The frame holds the pivots of a breaker's handle, cradle and latch. Origin: its flat seat in the moulded base, under the handle's pivot; x toward the line end, y toward the front.

- Handle studs, 4 mm: (0, 26.9). A 4 mm pin on the handle, 23 mm from this pivot, must stop at 93° and 129° from the x axis.
- Cradle pin, 4 mm: (22, 42.4). Latch pin, 3 mm: (-21, 31.2). Both are shouldered: a thinner tail, of 3 mm and 2.25 mm, passes one flank and is spun over outside it.
- A trip plate rests against the frame at x = -33.4, y = 32.4 to 35.9.
- The crossbar passes through at (-16, 9.9) and sweeps a radius of 7.6 mm.
- Two M3 screws come from the back at x = -6, 6.8 mm from the middle.

Inside go a 25.1 mm wide latch and springs spanning 24.9 mm; outside, the handle's yoke leaves 28.8 mm. The hand gives 100 N, 49 mm from the pivot. A short circuit lifts the frame with about 500 N at x = 11 (estimate). 50,000 a year.

Latch and cradle meet with tenths of a millimetre to spare, so their pivots belong in one piece of steel. The frame is a channel of 1.5 mm S355, pierced and folded in one progressive die, then zinc plated. It is 25.5 mm wide inside, which guides the latch with 0.2 mm a side, and 28.5 mm outside, which fits the yoke.

The crossbar runs through an arch with 1.1 mm free at each side. Behind it a leg of each flank stands on the base. Without the legs the frame could rock about the screws, which lie 3.7 mm from the web's edge. The legs reach 23.5 mm behind the screws, so a short circuit loads the two screws with 500 N x 40.5 / 23.5 = 860 N. In the tapped web that is 430 N / (π x 3 x 1.5 mm) = 30 MPa of shear.

A recess in the front edges stops the handle's pin at both ends, against 100 N x 49 / 23 = 213 N. The flanks' rear noses stop the trip plate.

CAD program (build123d, mm):

```python
"""Frame. Here x runs from the breaker's load end and y from its back, so the brief's origin is at (88, 7.6)."""

from math import atan2, cos, degrees, dist, radians, sin
from build123d import *

FRAME_SEAT = 7.6
SHEET = 1.5
PIN_D = 4
TAIL_D = 3
PIN_PLAY = 0.1
CRADLE_PIN = (110, 50)
HANDLE_PIVOT, LATCH_PIN, TRIP_PIVOT = (88, 34.5), (67, 38.8), (54.5, 35.5)
FRAME_HALF = 12.75
FRAME_SCREW_X = 82
FRAME_SCREW_Z = 6.8
LEAN = 18
RESET_PIN = (-8.2, 21.5)
LATCH_Y = 43.5
LATCH_PIN_D = 3
OFF = 36


def turned(point, angle, origin=(0, 0)):
    """A point of a piece that stands at origin, turned by angle."""
    c, s = cos(radians(angle)), sin(radians(angle))
    return origin[0] + c * point[0] - s * point[1], origin[1] + s * point[0] + c * point[1]


def heading(a, b):
    return degrees(atan2(b[1] - a[1], b[0] - a[0]))


FRAME_SCREWS = [(FRAME_SCREW_X, side * FRAME_SCREW_Z) for side in (-1, 1)]
PIN_HOLE = PIN_D + PIN_PLAY


def outline(corners, radius=0.8, mode=Mode.ADD):
    """Sketch a polygon with round corners; a third number is that corner's own radius."""
    with BuildSketch(mode=Mode.PRIVATE) as shape:
        Polygon(*[c[:2] for c in corners], align=None)
        for x, y, *own in corners:
            if r := own[0] if own else radius:
                fillet(shape.vertices().sort_by_distance((x, y, 0))[0], r)
    face = shape.face()
    add(face if face.normal_at().Z > 0 else -face, mode=mode)


def holes(points, d):
    with Locations(*points):
        Circle(d / 2, mode=Mode.SUBTRACT)


def bore(points, d, z0, z1, mode=Mode.SUBTRACT):
    with Locations(*[(x, y, (z0 + z1) / 2) for x, y in points]):
        Cylinder(d / 2, abs(z1 - z0), mode=mode)


def web(origin, rise, along, length, half, r):
    """Extrude the web of a sheet channel with its two bends; the flanks rise from it, half from the middle."""
    with BuildSketch(Plane(origin, rise, along), mode=Mode.PRIVATE) as section:
        with Locations((10, 0)):
            RectangleRounded(20, 2 * (half + SHEET), r + SHEET)
            RectangleRounded(20 - 2 * SHEET, 2 * half, r, mode=Mode.SUBTRACT)
        Rectangle(2 * (r + SHEET), 2 * (half + SHEET), mode=Mode.INTERSECT)
    extrude(section.sketch, length, dir=along)


def pin_holes(points, d, half):
    """Holes for shouldered pins through a channel: the shank passes one flank, the thinner tail the other."""
    bore(points, d + PIN_PLAY, half, half + SHEET)
    bore(points, d * TAIL_D / PIN_D + PIN_PLAY, -half, -half - SHEET)


root, rear, front, nose = FRAME_SEAT + 2 * SHEET, FRAME_SCREW_X - 3.7, 102, TRIP_PIVOT[0] + 0.1
reach, way = dist(RESET_PIN, (0, 0)), heading((0, 0), RESET_PIN) - LEAN
on, off = ([turned((reach + out, side * PIN_D / 2), way + swing, HANDLE_PIVOT) for out in (2.3, -2.4)] for swing, side in ((0, -1), (OFF, 1)))  # the reset pin's stops
with BuildPart() as frame:
    with BuildSketch(Plane.XY.offset(FRAME_HALF)):
        outline([(rear, root, 0), (front, root, 0), (front, 24, 5), (114.7, 45, 5), (114.7, 54.7, 4.5), (103, 54.7, 5), (94, 59.5, 2), *on,
                 turned((reach - 2, 0), way + OFF / 2, HANDLE_PIVOT) + (10,), *off[::-1], (66.5, 49.5, 2), (64.5, LATCH_Y - 0.6, 2),
                 (nose, LATCH_Y - 0.6), (nose, 39.5), (58.5, 39.5, 3), (58.5, FRAME_SEAT), (63.3, FRAME_SEAT),  # a leg stands behind the crossbar
                 (63.3, 26.5, 6), (80.7, 26.5, 6), (80.7, 13.5, 2), (rear, root + 0.8, 0.5)], 0.6)
        holes([HANDLE_PIVOT], PIN_HOLE)
    extrude(amount=SHEET)
    mirror(about=Plane.XY)
    web((rear, FRAME_SEAT, 0), (0, 1, 0), (1, 0, 0), front - rear, FRAME_HALF, SHEET)
    pin_holes([CRADLE_PIN], PIN_D, FRAME_HALF)
    pin_holes([LATCH_PIN], LATCH_PIN_D, FRAME_HALF)
    with Locations(*[(x, FRAME_SEAT + SHEET / 2, z) for x, z in FRAME_SCREWS]):
        Cylinder(1.5, SHEET, rotation=(90, 0, 0), mode=Mode.SUBTRACT)

result = frame.part
```
